The upright that carries a roadheader's boom has two outer side plates with inner faces 608.8 mm from the middle, and two inner webs at 454 to 505 mm whose straight rear edges run from 1700 to 2750 mm above the ground; this part ties all four together from behind, against 50 kN sideways at the cutting head, up to 5 m ahead of the boom's pins, which sit in all four plates, 2870 mm up. Only the outer sides are pinned to the turret behind. Five hoses of 19 to 25 mm pass through it side by side at 0, ±50 and ±90 mm from the middle, and a 50 mm power cable at 200 mm to the left, all at 2265 mm height, each group held by a clamp welded on the rear face. Falling stones and water reach it, and four are built a year.

Without a plate across them, the four uprights would lean sideways one by one. A flat S355 plate, 1218 mm wide and 1000 mm high, fits between the outer sides and lies on the webs' rear edges, so that they work as one frame.

That side force shears it little: at the cable openings 50,000 / (918 × 38.1) = 1.4 MPa. But it also twists the upright: 50 kN × 5 m = 250 kN m, which pushes one side's pair of plates forward and the other's back, each with 250 / 1.114 = 224 kN at the pins. Half of each push goes into the inner web, and from there through this plate to the outer side. If the plate carries it alone, 112 kN acting 650 mm above its middle loads its top edge with 112,000 / 1000 + 6 × 112,000 × 650 / 1000² = 549 N/mm. The web can turn with the plate, so the 103.6 mm strip between web and side is counted as held at one edge only. It then bends to 549 × 103.6 × 6 / 38.1² = 235 MPa, where S355 of this thickness yields at 345 MPa. A plate of 31.75 mm would reach 339 MPa. So the 38.1 mm are needed for the twist, not for the shear. The openings lie between the webs, clear of these strips, and can be cut there where the lines want to run.

The hoses share one window of 230 × 56 mm with 20 mm corners, which leaves 15 mm round the outermost hose. The cable has its own 70 mm hole, and 50 mm of plate stays between the two. The plate is cut, welded and painted, with no machining.

The model, in OpenSCAD:

```openscad
// Riser back, drawn lying flat: x runs to the right from the machine's middle, y up from the ground, and z to the rear from the webs' edges.

$fn = 96;

T38 = 38.1;
T76 = 76.2;
T102 = 101.6;
MAIN_GAP = T102 + 2;
CABLE_LANE = -200;
LINES_Z = 2265;
BOOM_HALF = 430;
LIFT_Y = BOOM_HALF + T76 + T102 / 2;
RISER_IN = LIFT_Y + MAIN_GAP / 2;
eps = 1;

module oblong(x0, x1, y0, y1, radius = 0) {
    offset(r = radius)
        offset(delta = -radius)
            translate([x0, y0])
                square([x1 - x0, y1 - y0]);
}

module hose_window() {
    oblong(-115, 115, -28, 28, 20);
}

module riser_back() {
    difference() {
        linear_extrude(T38)
            translate([-RISER_IN, 1720])
                square([2 * RISER_IN, 1000]);
        translate([0, LINES_Z, -eps])
            linear_extrude(T38 + 2 * eps)
                hose_window();
        translate([CABLE_LANE, LINES_Z, -eps])
            cylinder(d = 70, h = T38 + 2 * eps);
    }
}

riser_back();
```
